The tilting head of a robot's wrist hangs between two cheeks. A gear carries its left side. This piece carries the right side, and a drive shaft passes through it. Distances run outward from the wrist's middle plane.

- Head: 34 mm bore behind a face at 28.5, in a 49 mm recess, with four M2.5 threads on 41 mm.
- Support bearing in the cheek: 25 x 37 x 7 mm, from 36 to 43.
- Drive shaft: 8 mm, on two bearings of 8 x 16 x 5 mm, at 22 to 27 and 41 to 46. Their inner rings are clamped across a 14 mm spacer. The shaft needs 0.05 mm of end float.
- A mitre gear lies inside 22 and a pulley outside 48.
- Radial load at the support bearing: 800 N.
- 2,000 a year, in a sealed housing.

Four seats must share one axis here, so the piece is turned. The load is small: 800 N at 8 mm from the flange is 6.4 Nm, about 3 MPa. What matters is that the thin journal holds its bearing fits, so I take 42CrMo4 and blacken it.

A 33.96 mm spigot centres it in the head. A 48 mm flange, 3 mm thick, takes the four screws. A 28.5 mm shoulder stops the support bearing's inner ring at 36, and the 25 mm journal runs on to 47, clear of the pulley.

Inside, a rib of 14 mm bore parts the two small bearings. It is 13.95 mm long against the 14 mm spacer, and that difference is the end float. The outer seat is 16.02 mm, for a ring set in retaining compound. The inner one is 16.01, so that its ring can slide. The wall outside them is 4.5 mm at its thinnest.

The part in OpenSCAD (millimetres):

```openscad
// Trunnion.

$fn = 96;
eps = 0.01;

PLAY = 0.04;
RING_SLIP = 0.01;  // play of an outer ring that slides in its seat
RING_BOND = 0.02;  // and of one that is set in retaining compound
SWING_HALF = 31.5;
TRUNNION_SEAT = 28.5;
TRUNNION_END = 46;
TRUNNION_TOP = 47;
BOLT_CIRCLE = 41;
BOLT_COUNT = 4;
BOLT_CLEAR = 2.9;  // M2.5
MITRE_BACK = 22;
END_FLOAT = 0.05;
CHAMFER = 0.3;

// steps: [diameter, up to z]
TRUNNION_BORE = [
    [16 + RING_SLIP, MITRE_BACK + 5 + END_FLOAT],
    [14, TRUNNION_END - 5],
    [16 + RING_BOND, TRUNNION_TOP]
];
TRUNNION = [
    [34 - PLAY, TRUNNION_SEAT],
    [48, SWING_HALF],
    [28.5, 36],
    [25, TRUNNION_TOP]
];

// Points [r, z] along a stepped wall, way 1 outside and -1 inside, with its proud corners chamfered.
function contour(start, steps, chamfer, way) = [
    for (i = [0 : len(steps) - 1])
        let (
            last = len(steps) - 1,
            d = steps[i][0],
            r = d / 2,
            low = i == 0 ? start : steps[i - 1][1],
            high = steps[i][1],
            proud_low = i == 0 ? true : way * (d - steps[i - 1][0]) > 3 * chamfer,
            proud_high = i == last ? true : way * (d - steps[i + 1][0]) > 3 * chamfer
        )
        each concat(
            proud_low ? [[r - way * chamfer, low], [r, low + chamfer]] : [[r, low]],
            proud_high ? [[r, high - chamfer], [r - way * chamfer, high]] : [[r, high]]
        )
];

function reversed(points) = [for (i = [len(points) - 1 : -1 : 0]) points[i]];

module stepped(start, outside, inside, chamfer) {
    rotate_extrude()
        polygon(concat(
            contour(start, outside, chamfer, 1),
            reversed(contour(start, inside, chamfer, -1))
        ));
}

module screws() {
    for (k = [0 : BOLT_COUNT - 1])
        rotate([0, 0, 360 * (k + 0.5) / BOLT_COUNT])
            translate([BOLT_CIRCLE / 2, 0, TRUNNION_SEAT - eps])
                cylinder(d = BOLT_CLEAR, h = SWING_HALF - TRUNNION_SEAT + 2 * eps);
}

difference() {
    stepped(MITRE_BACK, TRUNNION, TRUNNION_BORE, CHAMFER);
    screws();
}
```
